- Holds a washing tool out from the foot of a climbing robot, between two of its suction cups.
- Datum: x outward from the foot's axis, z up from the glass.
- Foot: a flat face at x = 65 with M6 threads at y = ±20, z = 53 and 97, and a 6 mm dowel at y = 0, z = 97.
- Tool adapter: its top lies at z = 100, centred at x = 277, with M6 threads at x = 252 and 302.
- Electronics box: stands above on two spacers at x = 220 and 318, held by M6 screws, spacer feet at z = 128.
- Water valve: bolts to the +y side with M4 screws at x = 265 and 289, z = 114.
- An air tube crosses below at x = 110, z = 62.
- Load: 2 kg of tool and under 1 kg of box and valve, in any direction, since the foot turns.
- Wet, outdoors; 20 a year.

The worst direction is sideways, when gravity bends the web across its thickness. With 3 kg at x = 277 the moment near the root is about 30 N × 0.2 m = 6 Nm. A 12 mm web some 24 mm deep there sees about 10 MPa, so thickness is set by the threads, not by strength: an M6 in the top edge still has 3 mm on each side.

It is milled in one piece from 6061-T6. The root is a plate 10 thick, 56 wide and 70 high, which spreads the four M6 screws and takes the dowel that sets the arm's place. The arm can still turn about that one dowel by the screws' play, 0.3 mm at 48 mm or about 0.4° either way, so it is set square before they are tightened. From there the web rises in an arch, with the air tube passing beneath, and comes down to a straight bar between z = 100 and 128. The bar's underside seats the tool adapter, its top the spacers. Two 6.6 mm holes run down through it for the adapter's screws.

The model, in build123d:

```python
"""Tool arm."""

from collections import namedtuple
from math import cos, radians, sin
from build123d import *

DRUM = 130
BLEND = 10  # radius of the web's corners
PAD_Z, PAD_SCREWS = 75, (40, 44)  # the foot's four threads: height of their middle, spacing in y and z
ARM_LOW = 42
ARM_HIGH = 112
FLANGE_W = 56
FLANGE_T = 10
ARM_SLOT = 10
G18, G18_PITCH = 9.73, 0.907  # ISO 228 G1/8
MAST_T, MAST_LOW, MAST_HIGH, MAST_END = 12, 100, 128, 328
MAST_ARCH = ([(82, 80), (120, 136), (138, 136), (192, MAST_LOW)], [(200, MAST_HIGH), (146, 164), (106, 164), (75, ARM_HIGH)])
TOOL_R = 277
TOOL_PCD = 50
SPACERS = (220, 318)
VALVE_SCREWS = 24
PITCH = {3: 0.5, 4: 0.7, 5: 0.8, 6: 1, 12: 1.75, 14: 1, 16: 1.5, 20: 1.5, G18: G18_PITCH}
DOWN = (Align.CENTER, Align.CENTER, Align.MAX)
Holes = namedtuple("Holes", "face spots d depth kind head sink", defaults=("through", None, None))


def ring(pcd, count, start=0):
    return [(pcd / 2 * cos(radians(start + 360 * k / count)), pcd / 2 * sin(radians(start + 360 * k / count))) for k in range(count)]


def corners(x, y, at=(0, 0)):
    return [(at[0] + a * x / 2, at[1] + b * y / 2) for a, b in ((1, 1), (-1, 1), (-1, -1), (1, -1))]


def top(z):
    return Plane.XY.offset(z)


def side(angle, reach, z=0):
    """An upright face that looks along that angle; its y is z. With a negative reach it looks toward the z axis."""
    out = Vector(cos(radians(angle)), sin(radians(angle)), 0)
    return Plane(out * reach + Vector(0, 0, z), x_dir=(-out.Y, out.X, 0), z_dir=out)


def drill(*groups):
    for h in groups:
        with Locations(*[h.face.location * Pos(*spot) for spot in h.spots]):
            Cylinder(h.d / 2, h.depth, align=DOWN, mode=Mode.SUBTRACT)
            if h.kind == "tap":
                Cylinder(round(h.d - PITCH[h.d], 1) / 2, h.depth + 3 * PITCH[h.d], align=DOWN, mode=Mode.SUBTRACT)
            if h.kind == "ream":
                Cylinder(round(h.d - 0.2, 1) / 2, h.depth + 1, align=DOWN, mode=Mode.SUBTRACT)
            if h.head:
                Cylinder(h.head[0] / 2, h.head[1], align=DOWN, mode=Mode.SUBTRACT)
            if h.sink:
                Cone(h.d / 2, h.sink / 2, (h.sink - h.d) / 2, align=DOWN, mode=Mode.SUBTRACT)


PAD_SPOTS = corners(*PAD_SCREWS)
ROOT, ROOT_FACE = DRUM / 2 + FLANGE_T, side(180, -DRUM / 2, PAD_Z)
ROOT_HOLES = [Holes(ROOT_FACE, PAD_SPOTS, 6.6, FLANGE_T), Holes(ROOT_FACE, [(0, 22)], 6.03, 6.5, "ream")]
MAST_HOLES = [*ROOT_HOLES, Holes(top(MAST_HIGH), [(TOOL_R + x, 0) for x, _ in ring(TOOL_PCD, 2)], 6.6, MAST_HIGH - MAST_LOW), Holes(top(MAST_HIGH), [(x, 0) for x in SPACERS], 6, 12, "tap"),
              Holes(side(90, MAST_T / 2, (MAST_LOW + MAST_HIGH) / 2), [(-TOOL_R + x, 0) for x, _ in ring(VALVE_SCREWS, 2)], 4, 7, "tap")]


def mast_outline():
    with BuildSketch() as web:
        Polygon((DRUM / 2, ARM_LOW), (ROOT, ARM_LOW), (ROOT, MAST_ARCH[0][0][1] - 10), *MAST_ARCH[0], (MAST_END, MAST_LOW), (MAST_END, MAST_HIGH), *MAST_ARCH[1], (DRUM / 2, ARM_HIGH), align=None)
        fillet([v for v in web.vertices() if 100 < v.X < MAST_END or (abs(v.X - ROOT) < 0.01 and v.Y > ARM_LOW + 1)], BLEND)
    return web.sketch


def arm_slot(start, end, floor):
    with BuildSketch(top(floor)) as slot:
        with Locations(((start + end) / 2, 0)):
            SlotOverall(end - start, ARM_SLOT)
    return slot.sketch


outline = mast_outline()
thickness = MAST_T
holes = MAST_HOLES
slots = ()

with BuildPart() as arm:
    extrude(Plane.XZ * outline, thickness / 2, both=True)
    with Locations((DRUM / 2, 0, ARM_LOW)):
        Box(FLANGE_T, FLANGE_W, ARM_HIGH - ARM_LOW, align=(Align.MIN, Align.CENTER, Align.MIN))
    for slot in slots:
        extrude(arm_slot(*slot), ARM_HIGH - ARM_LOW, mode=Mode.SUBTRACT)
    drill(*holes)

result = arm.part
```
